A valve's lever must lock every 10 degrees through a quarter turn, ten places in all, and stop half a degree past each end. This plate gives it the places and the stops. It lies on a 90 mm flange round an 18 mm stem and is held by two M8 bolts, opposite each other on a 70 mm circle and square to the middle of the travel. Heights are from the flange face. The lever's latch nose is 4.4 mm wide, reaches in to 52 mm radius, and spans from 1 below to 7 above. The lever's hub passes at 4, and its side walls, about 31 mm apart outside, start at 8.5 near 65 mm radius. Either nose or wall may bring 90 N m, outdoors. Make 12,000 a year, adjustable by a degree or so on fitting.

A flat toothed arc suits blanking and piercing, here from 3 mm C45, which also leaves 1 mm under the lever's hub. The notches are 5 mm wide, so the nose has 0.6 of play, and run from 56.5 to 51.5 mm radius, so it stays 0.5 off the root.

The nose presses with 90 / 0.054 = 1,670 N. A tooth is 4 mm wide at its root, which gives 1,670 × 2.7 / 8 = 560 MPa. Soft steel would yield, so the plate is hardened to 38 HRC, then zinc plated.

Two arms end in tabs bent up to 16 mm, past the lower edge of the lever's walls at 8.5. The wall meets a tab on its edge, so most of the push runs along its 15 mm width and not across its 3 mm thickness. The 9 mm bolt holes and the 20 mm centre hole let the plate be turned a little to match the shut valve.

CAD program (FreeCAD, mm):

```python
"""Notch plate."""

import FreeCAD as App
import Part
from FreeCAD import Vector
from math import sqrt, tan

FLANGE_D, BOLT_CIRCLE, BOLT_HOLE = 90, 70, 9  # ISO 5211 F07
TRAVEL, NOTCHES = 90, 10
PLATE_T = 3
PLATE_HOLE = 20  # the plate is set to the shut disc within the play of its bolts
TOOTH_R, ROOT_R, NOTCH_W, NOTCH_CORNER = 56.5, 51.5, 5, 1.5
TAB_W, TAB_L, TAB_BEND, TAB_R = 15, 9.5, 80, 4.5
TAB_ANGLE, TAB_START, TAB_OFFSET = TRAVEL / 2 + 30, 57, 10  # each arm's direction, length and side offset

ORIGIN, Z = Vector(0, 0, 0), Vector(0, 0, 1)


def arc(centre, start, end):
    """Start, middle and end of the short arc about centre."""
    middle = ((start + end) * 0.5 - centre).normalize() * (start - centre).Length
    return start, centre + middle, end


def turned(path, angle):
    """The path turned about the plate's axis."""
    rotation = App.Rotation(Z, angle)
    return [tuple(rotation.multVec(p) for p in points) for points in path]


def mirrored(path):
    """The path mirrored across the X axis, and run backwards to stay anticlockwise."""
    return [tuple(Vector(p.x, -p.y, 0) for p in reversed(points)) for points in reversed(path)]


def make_wire(path):
    """Joins lines, given by two points, and arcs, given by three."""
    return Part.Wire(
        [(Part.Arc(*points) if len(points) == 3 else Part.LineSegment(*points)).toShape() for points in path]
    )


def arm_path(arm_l):
    """An arm's edge along X, from the teeth round to the flange's rim."""
    front, back = -TAB_OFFSET - TAB_W / 2, -TAB_OFFSET + TAB_W / 2

    # fillet between the teeth and the arm's front
    y = front - TAB_R
    tooth_centre = Vector(sqrt((TOOTH_R + TAB_R) ** 2 - y**2), y, 0)
    tooth_end = tooth_centre * (TOOTH_R / (TOOTH_R + TAB_R))
    front_start = Vector(tooth_centre.x, front, 0)

    # flared at its back, to carry the stop
    corner = Vector(TAB_START - 3, back, 0)
    along = (Vector(FLANGE_D / 4, FLANGE_D / 2.5, 0) - corner).normalize()
    out = Vector(along.y, -along.x, 0)
    setback = 4 * tan(along.getAngle(Vector(-1, 0, 0)) / 2)
    back_end = corner + Vector(setback, 0, 0)
    flare_start = corner + along * setback

    # fillet between the flare and the flange's rim
    rim_r, radius = FLANGE_D / 2, 15
    distance = corner.dot(out) + radius
    rim_centre = out * distance - along * sqrt((rim_r + radius) ** 2 - distance**2)
    flare_end = rim_centre - out * radius
    rim_start = rim_centre * (rim_r / (rim_r + radius))

    return [
        arc(tooth_centre, tooth_end, front_start),
        (front_start, Vector(arm_l, front, 0)),
        (Vector(arm_l, front, 0), Vector(arm_l, back, 0)),
        (Vector(arm_l, back, 0), back_end),
        arc(back_end + Vector(0, 4, 0), back_end, flare_start),
        (flare_start, flare_end),
        arc(rim_centre, flare_end, rim_start),
    ]


def notch_path():
    """The edge of a notch on the X axis, with its root and mouth rounded."""
    side = -NOTCH_W / 2
    y = side - NOTCH_CORNER
    mouth_centre = Vector(sqrt((TOOTH_R - NOTCH_CORNER) ** 2 - y**2), y, 0)
    mouth = mouth_centre * (TOOTH_R / (TOOTH_R - NOTCH_CORNER))
    side_start = Vector(mouth_centre.x, side, 0)
    side_end = Vector(ROOT_R + NOTCH_CORNER, side, 0)
    root = Vector(ROOT_R, side + NOTCH_CORNER, 0)
    half = [
        arc(mouth_centre, mouth, side_start),
        (side_start, side_end),
        arc(side_end + Vector(0, NOTCH_CORNER, 0), side_end, root),
    ]
    return half + [(root, Vector(root.x, -root.y, 0))] + mirrored(half)


def plate_outline(arm_l):
    """The plate's blank, with its two arms cut square at arm_l."""
    arm = turned(arm_path(arm_l), TAB_ANGLE)
    notch = notch_path()
    pieces = []
    for i in range(NOTCHES):
        angle = -TRAVEL / 2 + i * TRAVEL / (NOTCHES - 1)
        pieces.append(turned(notch, angle))
    pieces.append(arm)

    path = mirrored(arm)
    for piece in pieces:
        path.append(arc(ORIGIN, path[-1][-1], piece[0][0]))  # top of a tooth
        path.extend(piece)
    path.append((path[-1][-1], Vector(-FLANGE_D / 2, 0, 0), path[0][0]))
    return Part.Face(make_wire(path)).extrude(Vector(0, 0, PLATE_T))


# bent up from the end of an arm
outer = PLATE_T + TAB_R
bend_centre, bend_axis = Vector(0, 0, outer), Vector(0, -1, 0)
section = Part.makePolygon(
    [
        Vector(0, -TAB_W / 2, 0),
        Vector(0, TAB_W / 2, 0),
        Vector(0, TAB_W / 2, PLATE_T),
        Vector(0, -TAB_W / 2, PLATE_T),
        Vector(0, -TAB_W / 2, 0),
    ]
)
bend = Part.Face(section).revolve(bend_centre, bend_axis, TAB_BEND)

p1 = Vector(0, -TAB_W / 2, 0)
p2 = Vector(TAB_L - TAB_W / 2, -TAB_W / 2, 0)
p3 = Vector(TAB_L - TAB_W / 2, TAB_W / 2, 0)
p4 = Vector(0, TAB_W / 2, 0)
tip_outline = make_wire([(p1, p2), (p2, Vector(TAB_L, 0, 0), p3), (p3, p4), (p4, p1)])
tip = Part.Face(tip_outline).extrude(Vector(0, 0, PLATE_T)).rotated(bend_centre, bend_axis, TAB_BEND)
tab = bend.fuse(tip).removeSplitter()

plate = plate_outline(TAB_START).cut(Part.makeCylinder(PLATE_HOLE / 2, PLATE_T))
for y in (BOLT_CIRCLE / 2, -BOLT_CIRCLE / 2):
    plate = plate.cut(Part.makeCylinder(BOLT_HOLE / 2, PLATE_T, Vector(0, y, 0)))
for side in (1, -1):
    placed = tab.translated(Vector(TAB_START, -side * TAB_OFFSET, 0)).rotated(ORIGIN, Z, side * TAB_ANGLE)
    plate = plate.fuse(placed)

result = plate.removeSplitter()
Part.show(result)
```
